Under a surge protector, one insulating piece hooks a 35 mm rail and carries the base's working parts. From the middle of the foot plane the rail face is at z 6.5, its lips 1 or 1.5 thick; a latch 8.4 wide and 4.3 high slides at the +y end, and the housing, 16.4 wide inside, has windows 2.4 wide at y ±33.5, z 10.6 to 13.9, and a pocket floor at z 16.2 that takes 80 N. Terminal bars 8 wide lie at z 21.4 near y ±33.5 and at z 7.5 near y ±16, with 2 mm bridge legs centred 6 either side of y ±33.5 that bring a 190 N wire pull; a clip 5.8 by 5 stands at y 4, a lever on the +x side pivots at y -22.5, z 14.4 over a 2.8 spring at x 4.8, y -9.2, and a board 15.4 by 17.7 lies at z 2.4 at the -y end, under a header 7.2 high whose plug, 12.2 wide, enters from that end. Yearly: 50,000.

Everything should load from above, the side or the end, so the seat is an open tray in flame-retardant PA6 with a floor 1 mm thick. Its fixed hook has a 1.6 slot for both lips, and a sloped root wedges the lip against the floor.

Walls round each terminal rise to z 21.4 and carry the bar and bridge. Posts between the bridge's legs stand 0.1 mm from them. A 190 N pull bears there on about 10.5 mm², or 18 MPa.

The walls round the sockets and the clip's well end at z 16.2, right under the pocket floor, so they also support it. The clip's well leaves 0.25 a side for the clip to spread. The board slides into a tunnel open at both sides. A small round well locates the lever's spring, and its rim also stops the lever. Four barbs, 2 mm wide, snap into the housing's windows. The +y foot is hollow for the latch and cored out beside it, which keeps the walls even.

The part in build123d (millimetres):

```python
"""Seat."""

from build123d import *

DRAFT = 0.5
PLAY = 0.2  # between moulded pieces
SIDES = (-1, 1)
HALF_W = 9
HEEL_Y, HEEL_RISE = 21.5, 1.2  # the feet rise toward the ends
RAIL_Z, RAIL_Y, LIP_SLOT = 6.5, 17.75, 1.6  # EN 60715 rail 35 x 7.5 or 35 x 15: recess 35.5 wide, lips 1 or 1.5 thick
FOOT_Y = 20
DECK_Z = 16.2  # underside of the pocket floor
COLLAR_Y, COLLAR_Z = 45.4, 12.2
SCREW_Y = 33.5
MOUTH_X = 4.6
MOUTH_Z = (13.5, 22)
WINDOW_W, WINDOW_Z = 2.4, (10.6, 13.9)
GUIDE_X = 6.5  # the ribs and walls beside the terminal
SEAT_X, SEAT_END, FLOOR_Z = 7.9, 41.8, RAIL_Z + 1
FRAME_Y, FRAME_X, FRAME_Z = 44.3, 6.3, 11.3
HOOK_Y, BARB_X = 16.2, 8.6
CHEEK_X, CHEEK_Y, TRACK_Z = 4.4, 24, 1.9
LEDGE_Y, LEDGE_Z = RAIL_Y + 1.05, RAIL_Z - 0.5  # the ledge over the latch's nose, which locates the rail's edge
TROUGH_X, TROUGH_Y = (4.2, 5.3), (11.7, 12.7)  # walls round each claw
STOP_Y = (27.6, 28.8)  # the wall that stops the wire and carries the bar
JAMB_Y = (38.2, 40.75)  # the jambs lead the wire on, and hold the housing lengthwise by its cheeks
RAMP = ((-21.2, FLOOR_Z), (-25, FRAME_Z))  # the wall between bar and switch
NOTCH_Y = (-26.4, -21.4)  # room for the lever
OPENING = 7.9
BAR_Z = MOUTH_Z[0] + OPENING
BRIDGE_T = 2
BRIDGE_Y = 6
EAR_Z = 27
KEY_Y = 4
CLIP_W = 5
CLIP_FOOT = 2.7
LEVER_Y, LEVER_Z, LEVER_PIN, LEVER_X = -22.5, 14.4, 1.8, (5.9, 7.6)
PAD_Z = (12.4, 13.6)
WELL_AT = (4.8, -9.2)
WELL_Z = 11.8
BOARD_Y = (-44.2, -26.5)
BOARD_Z = 2.4
BOARD_T = 0.8
BOARD_TOP = BOARD_Z + BOARD_T
HEADER_H = 7.2
LEVER_SPRING = (0.25, 2.8, 8, 10, PAD_Z[0] - FLOOR_Z)
PLANES = {"x": Plane.YZ, "y": Plane.XZ, "z": Plane.XY}


def rect(u, v, r=0):
    """A rectangle's corners; u and v are (from, to), or one number for both sides of the middle."""
    (u0, u1), (v0, v1) = (sorted(s) if isinstance(s, tuple) else (-s, s) for s in (u, v))
    return [(u0, v0, r), (u1, v0, r), (u1, v1, r), (u0, v1, r)]


def about(middle, half):
    return (middle - half, middle + half)


def on(side, span):
    return (side * span[0], side * span[1])


def pad(axis, start, end, outline, taper=DRAFT, mode=Mode.ADD):
    """Sketches corners (u, v, radius) across an axis and extrudes them from start to end, narrowing by the draft."""
    way = Vector(*(float(axis == a) for a in "xyz"))
    area = sum(a[0] * b[1] - a[1] * b[0] for a, b in zip(outline, outline[1:] + outline[:1]))
    with BuildSketch(Plane(way * start, PLANES[axis].x_dir, PLANES[axis].z_dir)) as sketch:
        Polygon(*[p[:2] for p in outline[::1 if area > 0 else -1]], align=None)  # anticlockwise, also when mirrored
        for u, v, r in (p for p in outline if p[2:] and p[2]):
            fillet(sketch.vertices().sort_by_distance((u, v, 0))[0], r)
    return extrude(sketch.sketch, amount=abs(end - start), dir=way * (end - start), taper=taper, mode=mode)


def cut(axis, start, end, outline, taper=DRAFT):
    return pad(axis, start, end, outline, taper, Mode.SUBTRACT)


def boss(axis, start, end, at, d, taper=DRAFT, mode=Mode.ADD):
    """The same for a circle."""
    way = Vector(*(float(axis == a) for a in "xyz"))
    with BuildSketch(Plane(way * start, PLANES[axis].x_dir, PLANES[axis].z_dir)) as sketch:
        with Locations(at):
            Circle(d / 2)
    return extrude(sketch.sketch, amount=abs(end - start), dir=way * (end - start), taper=taper, mode=mode)


def bore(axis, start, end, at, d, taper=DRAFT):
    return boss(axis, start, end, at, d, taper, Mode.SUBTRACT)


def seat_tunnel():
    """The room of the signal board, right through the seat"""
    roof, stop = BOARD_TOP + HEADER_H + 0.1, BOARD_Y[1] + 0.1
    return [(-FRAME_Y, BOARD_Z), (-39.5, BOARD_Z), (-39.5, 1.7), (-30.5, 1.4), (-30.5, BOARD_Z), (stop, BOARD_Z), (stop, BOARD_TOP), (stop + 1, BOARD_TOP), (stop + 1, 1.3),
            (-21, 1.1), (-20.2, 3.4), (-19, 4.3), (-19, RAIL_Z - 0.1), (RAMP[0][0] - 0.3, RAIL_Z - 0.1), (RAMP[1][0] - 0.6, roof), (-FRAME_Y, roof)]


lip, rise = RAIL_Z - LIP_SLOT, HEEL_RISE / (COLLAR_Y - HEEL_Y)
hook = [(-RAIL_Y - 2.1, 0), (-RAIL_Y - 1.2, 2.7), (-HOOK_Y, lip - 0.6), (-HOOK_Y, lip), (0.45 - RAIL_Y, lip), (-RAIL_Y, lip + 0.7), (-RAIL_Y, RAIL_Z)]  # its sloped root wedges the lip of the EN 60715 rail
with BuildPart() as seat:
    for hand in SIDES:
        pad("x", 0, hand * SEAT_X, [(-COLLAR_Y - 1, HEEL_RISE + rise), (-HEEL_Y, 0), *hook, (RAIL_Y + 1, RAIL_Z), (RAIL_Y + 1, FLOOR_Z), *RAMP, (-COLLAR_Y - 1, FRAME_Z)])
    cut("y", -COLLAR_Y, -COLLAR_Y - 2, rect(HALF_W, (0, COLLAR_Z)), 0)
    with BuildPart():  # the foot that the latch runs in
        pad("z", FLOOR_Z, 0, [(-SEAT_X, RAIL_Y), (SEAT_X, RAIL_Y), (SEAT_X, JAMB_Y[1]), (SEAT_X - 1, SEAT_END), (1 - SEAT_X, SEAT_END), (-SEAT_X, JAMB_Y[1])])
        cut("x", -HALF_W, HALF_W, [(COLLAR_Y, 0), (COLLAR_Y, HEEL_RISE), (HEEL_Y, 0)], 0)
        cut("x", -HALF_W, HALF_W, [(RAIL_Y, 0), (RAIL_Y, RAIL_Z - 1), (FOOT_Y, RAIL_Z - 2), (FOOT_Y + 0.1, 0)], 0)  # room for the rail's edge while the hook goes on
        cut("y", LEDGE_Y, SEAT_END, rect(CHEEK_X, (TRACK_Z, RAIL_Z)), -DRAFT)
        cut("y", RAIL_Y, LEDGE_Y, rect(CHEEK_X, (TRACK_Z, LEDGE_Z)), 0)
        cut("z", TRACK_Z + 0.5, 0, rect(CHEEK_X + 0.1, (RAIL_Y - 1, CHEEK_Y)), 0)
        for hand in SIDES:  # cored out
            cut("z", 0, RAIL_Z - 0.5, rect(on(hand, (CHEEK_X + 1.1, SEAT_X - 0.95)), (FOOT_Y + 1.2, SEAT_END - 2), 0.4))
    for side in SIDES:
        foot = FLOOR_Z - 0.1 if side > 0 else FRAME_Z - 0.1
        pad("z", foot, BAR_Z, rect(SEAT_X - 0.5, on(side, STOP_Y)))
        pad("z", FLOOR_Z - 0.1, DECK_Z, rect(TROUGH_X[1] - 0.3, on(side, TROUGH_Y)))
        for hand in SIDES:
            wall = [(GUIDE_X, STOP_Y[0] - 0.9), (SEAT_X, STOP_Y[0] - 0.9), (SEAT_X, JAMB_Y[1]), (MOUTH_X, JAMB_Y[1]), (MOUTH_X, JAMB_Y[0]), (GUIDE_X, JAMB_Y[0])]
            pad("z", foot, BAR_Z, [(hand * x, side * y) for x, y in wall])  # the bridge stands on it
            pad("z", BAR_Z, EAR_Z - 0.5, rect(on(hand, (GUIDE_X + 0.15, SEAT_X - 0.15)), about(side * SCREW_Y, BRIDGE_Y - BRIDGE_T / 2 - 0.1)))  # between its ears: takes the wire's pull
            pad("z", FLOOR_Z - 0.1, DECK_Z, rect(on(hand, TROUGH_X), on(side, (TROUGH_Y[0], STOP_Y[0] + 0.5))))
            z0, z1 = WINDOW_Z[0] + 0.05, WINDOW_Z[1] - 0.2
            pad("y", side * SCREW_Y - WINDOW_W / 2 + PLAY, side * SCREW_Y + WINDOW_W / 2 - PLAY,
                [(hand * (SEAT_X - 0.3), z0), (hand * BARB_X, z0), (hand * BARB_X, z0 + 0.5), (hand * (SEAT_X - 0.3), z1)], 0)  # barb
    boss("z", FLOOR_Z - 0.1, WELL_Z, WELL_AT, LEVER_SPRING[1] + 2)  # the lever spring's well
    bore("z", FLOOR_Z, WELL_Z, WELL_AT, LEVER_SPRING[1] + PLAY, -DRAFT)
    pad("z", FLOOR_Z - 0.1, DECK_Z, rect(CLIP_W / 2 + 1.2, about(KEY_Y, CLIP_FOOT + 1.4), 1))  # the clip's well
    cut("z", FLOOR_Z, DECK_Z, rect(CLIP_W / 2 + 0.1, about(KEY_Y, CLIP_FOOT + 0.45)), -DRAFT)  # with room for its knees to spread
    for hand in SIDES:
        cut("x", 0, hand * SEAT_X, seat_tunnel(), -DRAFT)
    cut("y", -COLLAR_Y, -FRAME_Y + 0.1, rect(FRAME_X, (BOARD_Z, BOARD_TOP + HEADER_H + 0.1)), 0)
    cut("x", TROUGH_X[1] - 0.1, SEAT_X, rect(NOTCH_Y, (RAIL_Z - 1, DECK_Z + 1)), 0)
    boss("x", TROUGH_X[1] - 0.2, LEVER_X[1] + 0.2, (LEVER_Y, LEVER_Z), LEVER_PIN, 0)

result = seat.part
```
